A hollow drive shaft in a robot's gear case is located along its axis by one ball bearing, 60 × 85 × 13 mm. Something has to hold the bearing's outer ring against its shoulder.

- Datum: the housing's face round the bearing, 121 mm across. The outer ring stands 0.05 mm proud of it.
- The outer ring's solid face runs from 77 to 85 mm diameter. Everything inside that turns or is a seal.
- Six M5 threads, 10 mm deep, on a 102 mm circle, first at 30°.
- A 72 mm gear hub turns on the same axis from the datum outward, and teeth 136 mm across begin 15 mm out. Screw heads must clear them too.
- The axial load is small: the shaft is driven by spur gears and its far end floats.
- Grease all round; 100 needed a year.

The ring has to press on a narrow band and stay clear of a turning hub. A bore of 78 mm leaves 3 mm round the 72 mm hub and still covers 3.5 mm of the bearing's outer ring.

It is laser-cut from 4 mm mild steel S235, with an outside of 116 mm and six 5.5 mm holes. Tumbling removes the burrs, so that it lies flat on the bearing. It sits in grease and needs no coating.

Because the bearing stands 0.05 mm proud, the screws pull the plate onto the ring before it can touch the housing, and the ring is truly clamped. With M5 cap heads 5 mm high the stack is 9 mm, which leaves 6 mm to the gear teeth. M5 × 12 screws reach 8 mm into the threads.

The model, in build123d:

```python
"""Bearing retainer."""

import math
from typing import NamedTuple
from build123d import *

X, Y, Z = Vector(1, 0, 0), Vector(0, 1, 0), Vector(0, 0, 1)
PITCH = {3: 0.5, 4: 0.7, 5: 0.8, 6: 1, 8: 1.25, 10: 1.5, 12: 1.75, 16: 2, 20: 2.5}


class Holes(NamedTuple):
    """Like holes, with their mouths at `at` on a face that looks along `way`."""
    at: list
    way: Vector
    d: float
    depth: float
    kind: str = "drill"  # drill, tap, ream, or flat for a counterbore
    through: bool = True
    fine: float = 0  # pitch of a fine thread
    runout: float = 2  # drilled beyond a blind reamed hole

    @property
    def pitch(self):
        return self.fine or PITCH[self.d]

    @property
    def pilot(self):
        return round(self.d - self.pitch + 0.01, 1) if self.kind == "tap" else self.d - 0.3 * (self.kind == "ream")

    @property
    def pilot_depth(self):
        return self.depth + (0 if self.through else 3 * self.pitch if self.kind == "tap" else self.runout * (self.kind == "ream"))


class Seat(NamedTuple):
    """A round machined face or bore: its floor lies at `at`, it rises `up` along `way`, and the casting has a hole of `cored` there."""
    name: str
    at: tuple
    way: Vector
    d: float
    up: float
    cored: float = 0
    mouth: float = 0  # height of a fitting bore's chamfered mouth over the floor


class Flat(NamedTuple):
    """A machined face with a rectangular outline and corners of radius r."""
    name: str
    at: tuple
    way: Vector
    size: tuple
    up: float
    r: float = 32


def sin(degrees):
    return math.sin(math.radians(degrees))


def cos(degrees):
    return math.cos(math.radians(degrees))


def face_at(at, way):
    return Plane(at, x_dir=Y if abs(way.X) > 0.99 else X - way * way.X, z_dir=way)


def spaced(count, first=None):
    return [(180 / count if first is None else first) + 360 * k / count for k in range(count)]


def ring_of(at, way, circle, angles):
    angles = spaced(angles) if isinstance(angles, int) else angles
    return [face_at(at, way).from_local_coords((circle / 2 * cos(a), circle / 2 * sin(a), 0)) for a in angles]


LEAD_IN = 0.8
RETAINER = (78, 116, 4)
RETAINER_CIRCLE = 102
RETAINER_HOLES = Holes(ring_of((0, 0, RETAINER[2]), Z, RETAINER_CIRCLE, 6), Z, 5.5, RETAINER[2])


def corners(points):
    """For each corner (x, y) or (x, y, radius) of an outline: the point, or the start, middle and end of its arc."""
    out = []
    for before, here, after in zip(points[-1:] + points[:-1], points, points[1:] + points[:1]):
        p = Vector(*here[:2])
        if len(here) == 2:
            out.append([p])
            continue
        a, b = (Vector(*before[:2]) - p).normalized(), (Vector(*after[:2]) - p).normalized()
        half = math.acos(a.dot(b)) / 2
        run = here[2] / math.tan(half)
        out.append([p + a * run, p + (a + b).normalized() * here[2] * (1 / math.sin(half) - 1), p + b * run])
    return out


def outline(points):
    spans, sides = corners(points), []
    for here, after in zip(spans, spans[1:] + spans[:1]):
        if len(here) == 3:
            sides.append(Edge.make_three_point_arc(*here))
        if (after[0] - here[-1]).length > 1e-6:
            sides.append(Edge.make_line(here[-1], after[0]))
    return Face(Wire(sides)) if Face(Wire(sides)).normal_at().Z > 0 else outline(points[::-1])


def oblong(x0, x1, y0, y1, r):
    return [(x0, y0, r), (x1, y0, r), (x1, y1, r), (x0, y1, r)]


def pad(points, plane, start, end, draft=0.0, mode=Mode.ADD):
    """Extrudes an outline between two heights over a plane; it narrows by `draft` on its way."""
    sketch = plane.offset(start) * outline(points)
    extrude(sketch if end > start else -sketch, abs(end - start), taper=draft, mode=mode)


def spin(points, at=(0, 0, 0), way=Z, mode=Mode.ADD):
    """Revolves an outline of (radius, height) about the axis through `at`."""
    plane = face_at(at, way)
    section = Plane(at, x_dir=plane.x_dir, z_dir=-plane.y_dir) * outline(points)
    revolve(section, Axis(at, way), mode=mode)


def machine(cuts):
    for cut in cuts.values() if isinstance(cuts, dict) else cuts:
        if isinstance(cut, Flat):
            w, h = cut.size
            pad(oblong(-w / 2, w / 2, -h / 2, h / 2, cut.r), face_at(cut.at, cut.way), 0, cut.up + 1, mode=Mode.SUBTRACT)
        elif isinstance(cut, Seat):
            r, top = cut.d / 2, cut.up + 1
            wall = [(r, cut.mouth - LEAD_IN), (r + LEAD_IN, cut.mouth), (r + LEAD_IN, top)] if cut.mouth else [(r, top)]
            spin([(0, 0), (r, 0), *wall, (0, top)], cut.at, cut.way, Mode.SUBTRACT)
        else:
            r, core = cut.d / 2, cut.pilot / 2
            if cut.kind == "flat" or cut.through:
                floor = [(0, -cut.depth - 0.5 * (cut.kind != "flat")), (r, -cut.depth - 0.5 * (cut.kind != "flat"))]
            else:
                floor = [(0, -cut.pilot_depth - core * math.tan(math.radians(31))), (core, -cut.pilot_depth), (core, -cut.depth), (r, -cut.depth)]
            hole = Solid.revolve(Plane.XZ * outline([*floor, (r, 0.5), (0, 0.5)]), 360, Axis.Z)
            add([face_at(p, cut.way).location * hole for p in cut.at], mode=Mode.SUBTRACT)


def make_flat(points, thickness, holes, windows=(), cuts=()):
    """A laser-cut piece; holes are (x, y, diameter)."""
    with BuildPart() as plate:
        pad(points, Plane.XY, 0, thickness)
        for window in windows:
            pad(window, Plane.XY, 0, thickness, mode=Mode.SUBTRACT)
        machine([Holes([(x, y, thickness)], Z, d, thickness) for x, y, d in holes])
        machine(cuts)
    return plate.part


def disc(d):
    return oblong(-d / 2, d / 2, -d / 2, d / 2, d / 2)


RETAINER_FLAT = dict(points=disc(RETAINER[1]), thickness=RETAINER[2], holes=[(p.X, p.Y, RETAINER_HOLES.d) for p in RETAINER_HOLES.at] + [(0, 0, RETAINER[0])])

result = make_flat(**RETAINER_FLAT)
```
